Two arms of a lift carry a long cassette by its ends. The load sits inboard of the columns and tries to tip both arms inward at the top and outward at the bottom. Design the cross beam that ties them together underneath; each lift has two, one near the arm tips and one near the rack.

Datum: the beam's axis at mid-span. The arms' hangers face each other at x = ±2,340. At each end, leave room for a 10 mm end plate, welded to your beam, and a nominal 2 mm of shims. The arms' undersides lie 58 mm above the axis, from x = ±2,310 outward.

Allow for 4.2 kN·m in the vertical plane, shared by the two beams; that is the worst side's load with no help from the guide rollers. The beam's own sag should stay within 3 mm. Quantity: 20 a year, for a dry hall.

Each beam takes up to 2.1 kN·m in the vertical plane, so the section stands upright: a 60 × 100 × 4 mm tube in S355. Its section modulus of 30.5 cm³ gives 2,100 / 30.5 = 69 MPa. Under its own weight of 9.2 kg/m it sags 1.7 mm. Its top is 8 mm below the arms.

The length follows from the hangers: 4,680 − 2 × (10 + 2) = 4,656 mm. The columns' real spacing is taken up in the shims, so a plain saw cut is accurate enough.

The end plates shut the tube when they are welded on. A 6 mm hole in the underside, at mid-length, lets the hot air out. Apart from that hole the beam is plain stock, and it is painted after welding.

The model, in build123d:

```python
"""Lift beam, about the middle of its axis. It is drawn along Z, which is the brief's x, and Y points up."""

from build123d import *

VENT = 6  # lets the air out of a tube that is welded shut
LIFT_BEAM = (60, 100, 4)
LIFT_BEAM_L = 4656


def hollow(w, h, wall):
    """A cold-formed hollow section, EN 10219."""
    with BuildSketch() as section:
        RectangleRounded(w, h, 2 * wall)
        RectangleRounded(w - 2 * wall, h - 2 * wall, wall, mode=Mode.SUBTRACT)
    return section.sketch


def toward(point, way):
    """A place whose Z points that way."""
    return Plane(origin=point, z_dir=way).location


section = LIFT_BEAM
length = LIFT_BEAM_L

with BuildPart() as tube:
    extrude(hollow(*section), length / 2, both=True)
    with Locations(toward((0, -section[1] / 2, 0), (0, -1, 0))):
        Hole(VENT / 2, section[2] + 1)

result = tube.part
```
